Needed: the rear wall of a small drawer's box, 8,000 a year. It ties the two sides together and holds the rear edge of the base. Heights are from the box's underside, in mm.
- The sides are 172.5 apart, 16 thick and 140 high.
- Each side has two countersunk holes for 4 × 40 screws, at heights 45 and 109, on the middle of this wall's thickness.
- The base is a 3 mm sheet as wide as the space between the sides and 5.5 more at each side. Its underside is at 14, and its rear edge must reach 5.5 into this wall.
- The drawer carries 5 kg, and its contents slide against this wall when it is pulled open quickly.
- There is free room up to 190 above the box's underside: the opening's ceiling is at 216, and the drawer's rear end is lifted 26 under it to go into the runners.

Screws into the ends of a board need thickness. In 16 mm MDF a 2.8 mm pilot on the centre line has 6.6 mm of board on either side. A 40 mm screw passes 16 mm of drawer side and enters 24 mm, so the pilots are 26 mm deep.

The wall is 172.5 mm long and 140 mm high, level with the sides. More height would be free, but would stand above them for no use.

The base fits a groove in the front face, 3.4 mm wide and 6 mm deep, with its lower edge 14 mm up. It runs the whole length, because the sides cover both ends, and a straight cut is simpler than a stopped one. Behind it 10 mm of board remains.

The model, in CadQuery:

```python
"""Drawer back."""

import cadquery as cq

T = 16
BAY = 476
CELL = (BAY - T) / 2
EDGE_PILOT = (2.8, 26)
RUNNER_GAP = 12.5
BOX_PLAY = 0.5
BOX_W = CELL - 2 * RUNNER_GAP - BOX_PLAY
BOX_H = 140
BOX_DOWEL_Z = 45
BOX_CAM_Z = 109
GROOVE_W = 3.4
GROOVE_DEEP = 6
GROOVE_Z = 14

back = cq.Workplane("XY").box(BOX_W - 2 * T, T, BOX_H, centered=(True, True, False))
groove = (
    cq.Workplane("XY", origin=(0, -T / 2, GROOVE_Z))
    .box(BOX_W, GROOVE_DEEP, GROOVE_W, centered=(True, False, False))
)
back = back.cut(groove)

for hand in (-1, 1):
    pilots = (
        cq.Workplane("YZ", origin=(hand * (BOX_W / 2 - T), 0, 0))
        .pushPoints([(0, z) for z in (BOX_DOWEL_Z, BOX_CAM_Z)])
        .circle(EDGE_PILOT[0] / 2)
        .extrude(-hand * EDGE_PILOT[1])
    )
    back = back.cut(pilots)

result = back
```
